- Hand knob on the side of an evaporator. It tightens and frees the clamp that holds the head's slant.
- It is permanently fixed to a steel spindle. Datum: the end of the spindle's 12 mm part; outward is positive. Beyond it the spindle is 8 mm, knurled, and 14 mm long.
- The hood's wall slopes behind the knob. It comes to about −7 mm within a radius of 22 mm, and to about −9 mm within 10 mm. The spindle leaves it through a 14 mm hole, which should not show.
- Torque: 2 N·m by bare or gloved hand. Loosening takes one turn, which moves the knob 1.25 mm outward.
- Spills, and wiping with ethanol.
- Build rate: 2,000 machines a year, one knob each.

A gloved hand has to put 2 N·m on the spindle without slipping. The knob is 43 mm across with eight lobes, so finger and thumb each push 2,000 / 43 = 47 N, and the 3.2 mm flutes give them an edge to push on.

It is moulded in glass-filled nylon straight onto the knurl, so there is no screw to work loose. Over about 12 mm of knurl the plastic carries 2,000 / (4 × 312) = 1.6 MPa in shear. It closes over the spindle's end with 3 mm of material.

A ring-shaped recess, 11 mm deep, is cored from behind. Without it the nylon round the spindle would be a solid 17.5 × 14 mm in section and would sink; with it the lobes are about 6 mm and the front 3 mm.

A collar reaches back to −7 mm, about 2 mm short of the hood, and hides the 14 mm hole. It is moulded directly onto the 12 mm spindle, and the tool closes on the spindle at −7 mm. A bore that cleared the spindle, 13 mm at the mouth and 12.5 mm at the inner end, would have to be formed by a steel sleeve 7 mm long and only 0.25 to 0.5 mm thick, which would soon bend or break. The collar's wall is at least 3.2 mm.

The model, in build123d:

```python
"""Tilt knob. z points outward; z = 0 is the back of the lobes, 3 mm outward of the end of the spindle's 12 mm part."""

from math import cos, radians, sin, tan
from build123d import *

KNOB_X = 89
KNOB_R = 21.5
EAR_X = 14
HERE = Location()
CUT = Mode.SUBTRACT


def outline(points):
    """A face through points (x, y). Two more numbers: reached by an arc through them. One more: the corner's radius."""
    with BuildSketch() as sketch:
        with BuildLine():
            for a, b in zip(points[-1:] + points, points):
                if len(b) > 3:
                    ThreePointArc(a[:2], b[2:4], b[:2])
                else:
                    Line(a[:2], b[:2])
        make_face()
        for p in points:
            if len(p) % 2:
                fillet(sketch.vertices().sort_by_distance((*p[:2], 0))[0], p[-1])
    return sketch.face()


def turned(points, at=HERE, mode=Mode.ADD):
    """Revolves a section of (radius, height)."""
    add(at * Solid.revolve(Plane.XZ * outline(points), 360, Axis.Z), mode=mode)


def filled(profile):
    """A profile closed to its axis."""
    return [(0, profile[0][1])] * bool(profile[0][0]) + profile + [(0, profile[-1][1])] * bool(profile[-1][0])


def rod(d, start, end, at=HERE, mode=Mode.ADD, draft=0):
    """A round boss or hole, d across at its start and narrowing by the draft."""
    turned([(0, start), (d / 2, start), (d / 2 - abs(end - start) * tan(radians(draft)), end), (0, end)], at, mode)


def prism(face, start, end, at=HERE, mode=Mode.ADD, draft=0):
    """Extrudes a face from one height to another, narrowing by the draft."""
    way = (0, 0, abs(end - start))
    solid = Solid.extrude_taper(face, way, draft) if draft else Solid.extrude(face, way)
    add(at * Pos(Z=start) * (solid if end > start else solid.mirror(Plane.XY)), mode=mode)


def polar(r, angle):
    return r * cos(radians(angle)), r * sin(radians(angle))


def fluted(r, depth, count, share=0.5):
    """A grip: a circle with round flutes that take a share of its rim."""
    step, points = 360 / count, []
    for a in ((k + (1 - share) / 2) * step for k in range(count)):
        points += [(*polar(r, a), *polar(r, a - step * (1 - share) / 2)), (*polar(r, a + step * share), *polar(r - depth, a + step * share / 2))]
    return outline(points)


def facing(part, way):
    """The edges of the largest flat face that looks that way."""
    return max((f for f in part.faces().filter_by(GeomType.PLANE) if f.normal_at().dot(Vector(way)) > 0.9), key=lambda f: f.area).edges()


SPINDLE_TIP = [(3.2, -EAR_X), (4, 0.8 - EAR_X), (4, EAR_X), (6, EAR_X)]
SPINDLE_TAIL = [(6, KNOB_X - 3), (4.6, KNOB_X - 3), (4, KNOB_X - 2.4), (4, KNOB_X + 10), (3.5, KNOB_X + 11)]


def make_spindle():
    with BuildPart() as p:
        turned(filled(SPINDLE_TIP + SPINDLE_TAIL))
    return p.part


with BuildPart() as p:
    prism(fluted(KNOB_R, 3.2, 8, 0.6), 0, 14, draft=1)
    fillet(facing(p, (0, 0, 1)), 1.5)
    turned([(9.8, 0), (15.5, 0), (15.2, 11, 1), (10.1, 11, 1)], mode=CUT)
    rod(19.6, 0, -10, draft=3)
    add(Pos(Z=-KNOB_X) * make_spindle(), mode=CUT)  # lobes and collar are both moulded directly onto the steel

result = p.part
```
